Side wall of a tracked indoor robot's hull, joining wheels, drives, floor and deck. Ten a year. Positions are (length, height) in mm from mid-length and the ground.
- Axle housings: 76 spigots at (±330, 100), sliding ±4 lengthwise. Six M5 screws each, through slotted flanges, on an 89 circle at 60, 90 and 120° above and below.
- An M5 draw screw enters from each end at height 100.
- Drive unit, sliding with the axle at −330: M6 at (−376, 58), (−199, 55), (−200, 140), (−370, 152). It reacts 250 N m.
- Wheel axles: M8 at (0, 61), (±150, 61).
- Tray: M4 at (0, 179), (±170, 179), flush outside.
- Removable floor pan: inner faces at height 41 and length ±395, bend radius 12. M4 from below at length ±100 and ±300, and from each end at height 70 and 185.
- Removable deck: underside at 288, falling 20° beyond ±325. M4 from above at length ±150 and ±305.
- Column beam: 250 long, 12 thick, top at 288. M4 from above at length 0, ±50 and ±100.

Everything bolts to this wall, and most of it must slide or come off, so I make it one flat plate with threads in its faces and edges. It is 8 mm 6061, laser-cut. Eight millimetres leaves 2 mm either side of the M4 edge threads, and 1.25 mm either side of the 5.5 mm draw-screw holes.

The housing openings are 84 × 76 mm slots, routed after cutting because they guide the axles. The drive's four holes are slots with the same 8 mm of travel, so the drive follows its axle. Its 250 N m acts on screws about 98 mm from their centre: 250/(4 × 0.098) = 640 N each, which clamping friction holds.

A 251 × 12 mm notch lets the beam sit flush with the top edge. The bottom corners have 13 mm radius, to clear the pan's bend. The ends of the top edge slope under the deck. Tray holes are countersunk, to keep the outside flush.

The model, in CadQuery:

```python
"""Hull side. Lies with its outer face on z = SIDE_T; x runs along the robot, y is the height."""

from math import cos, radians, sin, tan
import cadquery as cq

THREAD = {2: 0.4, 3: 0.5, 4: 0.7, 5: 0.8, 6: 1.0, 8: 1.25, 10: 1.5, 12: 1.75, 20: 1.5}
CLEAR = {2: 2.2, 3: 3.4, 4: 4.5, 5: 5.5, 6: 6.6, 8: 9}
SUNK_HEAD = 2.24  # ISO 10642 head, in diameters
AXLE_Y, AXLE_Z = 330, 100
TAKE_UP = 4  # a draw screw at each corner slides its axle housing so far either way, to tension the main tracks
SIDE_T = 8
BELLY_Z = 38
BELLY_T = 3
BELLY_R = 12
HULL_END = 400
DECK_END = 325
DECK_Z = 290
COVER_T = 2
NOSE_SLOPE = 20
FLOOR_Z = BELLY_Z + BELLY_T
SIDE_END = HULL_END - COVER_T - BELLY_T
SIDE_TOP = DECK_Z - COVER_T
NOSE_Z = DECK_Z - (HULL_END - DECK_END) * tan(radians(NOSE_SLOPE))
BELLY_SCREW_Y = (-300, -100, 100, 300)
END_SCREW_Z = (70, 185)
DECK_SCREW_Y = (150, 305)
BEAM_END, BEAM_T = 125, 12
BEAM_SCREW_Y = (-100, -50, 0, 50, 100)
TRAY_SCREW_Y = (-170, 0, 170)
TRAY_SCREW_Z = 179
BELT_TOOTH_R = 4
BELT_T = 6
LUG_H = 6
HOUSING_D = 76
HOUSING_PCD = 89
HOUSING_SCREWS = [(HOUSING_PCD / 2 * cos(radians(a)), s * HOUSING_PCD / 2 * sin(radians(a))) for s in (-1, 1) for a in (60, 90, 120)]
SPACER_AT = ((-46, -42), (131, -45), (130, 40), (-40, 52))
ROAD_WHEEL_D, ROAD_WHEEL_Y = 90, (-150, 0, 150)
ROAD_WHEEL_Z = BELT_T + LUG_H + BELT_TOOTH_R + ROAD_WHEEL_D / 2


def tapped(body, face, spots, d, depth):
    """A blind thread, drilled three pitches deeper."""
    drill = round(d - THREAD[d] + 0.01, 1)
    return (
        body.copyWorkplane(face)
        .pushPoints(spots).hole(d, depth)
        .pushPoints(spots).hole(drill, depth + 3 * THREAD[d])
    )


AXLE_SEATS = [(y, AXLE_Z) for y in (-AXLE_Y, AXLE_Y)]
SPACER_SEATS = [(y - AXLE_Y, AXLE_Z + z) for y, z in SPACER_AT]

nose = NOSE_Z - COVER_T - 0.5
notch = BEAM_END + 0.5
part = (
    cq.Workplane("XY")
    .polyline([
        (-SIDE_END, FLOOR_Z), (SIDE_END, FLOOR_Z), (SIDE_END, nose), (DECK_END - 3, SIDE_TOP),
        (notch, SIDE_TOP), (notch, SIDE_TOP - BEAM_T), (-notch, SIDE_TOP - BEAM_T), (-notch, SIDE_TOP),
        (3 - DECK_END, SIDE_TOP), (-SIDE_END, nose),
    ])
    .close()
    .extrude(SIDE_T)
    .edges("|Z").edges("<Y").fillet(BELLY_R + 1)
)

outer = cq.Workplane("XY", origin=(0, 0, SIDE_T))
part = (
    part.copyWorkplane(outer)
    .pushPoints(AXLE_SEATS).slot2D(2 * TAKE_UP + HOUSING_D, HOUSING_D).cutBlind(-SIDE_T)
    .pushPoints(SPACER_SEATS).slot2D(2 * TAKE_UP + CLEAR[6], CLEAR[6]).cutBlind(-SIDE_T)
    .pushPoints([(y + u, z + v) for y, z in AXLE_SEATS for u, v in HOUSING_SCREWS]).hole(5)
    .pushPoints([(y, ROAD_WHEEL_Z) for y in ROAD_WHEEL_Y]).hole(CLEAR[8])
    .pushPoints([(y, TRAY_SCREW_Z) for y in TRAY_SCREW_Y]).cskHole(CLEAR[4], SUNK_HEAD * 4, 90)
)

belly = cq.Workplane("XZ", origin=(0, FLOOR_Z, SIDE_T / 2))
deck = cq.Workplane("ZX", origin=(0, SIDE_TOP, SIDE_T / 2))
beam = cq.Workplane("ZX", origin=(0, SIDE_TOP - BEAM_T, SIDE_T / 2))
part = tapped(part, belly, [(y, 0) for y in BELLY_SCREW_Y], 4, 12)
part = tapped(part, deck, [(0, s * y) for s in (-1, 1) for y in DECK_SCREW_Y], 4, 12)
part = tapped(part, beam, [(0, y) for y in BEAM_SCREW_Y], 4, 12)

for s in (-1, 1):
    end = cq.Workplane(cq.Plane(origin=(s * SIDE_END, 0, SIDE_T / 2), xDir=(0, 1, 0), normal=(s, 0, 0)))
    part = tapped(part, end, [(z, 0) for z in END_SCREW_Z], 4, 12)
    part = part.pushPoints([(AXLE_Z, 0)]).hole(CLEAR[5], SIDE_END - AXLE_Y)

result = part
```
